We lift a bare crusher frame of about 22 t by its four top corners, under a spreader, so every sling pulls straight up. Design one lug for all corners; we need 80 a year.

It welds to the vertical end edge of a side plate 88.9 mm thick. Take the shackle pin's axis as datum height: the edge is free from 100 mm above it to more than 1,000 mm below.

The shackle has a 50 mm pin and 73 mm between its cheeks, and needs 80 mm clear between pin and plate edge. If the slings are uneven, two opposite lugs carry everything: 108 kN each. The lugs stay on the machine outdoors.

The pull is vertical and the eye stands out from the edge, so this is a short bracket in bending. I put the eye 127 mm out, which leaves 102 mm between pin and edge. The foot runs from 50.8 mm above the eye to 250 below, 301 mm of weld length. Bending there is 108 kN x 127 mm over a section of 57 x 301 mm, or 16 MPa.

The lug is 57.15 mm thick, which fits the shackle and leaves room for a fillet weld on each side within the 88.9 mm edge. The hole is 55 mm in a nose of 50.8 mm radius. Counting only 23.3 mm of metal on each side of it, 2,660 mm² in all, the pull gives 41 MPa.

The underside runs straight from the foot to the nose, since the moment falls to nothing at the eye. S355 flat bar is sawn with that slope; nose and eye are milled.

CAD program (OpenSCAD, mm):

```openscad
// Lifting lug.

$fn = 192;

LUG_T = 57.15;
LUG_REACH = 127;
LUG_R = 50.8;
LUG_HOLE = 55;
LUG_DROP = 250;

eye = [-LUG_REACH, 0];

linear_extrude(height = LUG_T, center = true)
    difference() {
        // The underside runs from the foot of the lug tangent to the round eye.
        hull() {
            translate(eye) circle(r = LUG_R);
            polygon([eye, [0, -LUG_DROP], [0, LUG_R]]);
        }
        translate(eye) circle(d = LUG_HOLE);
    }
```
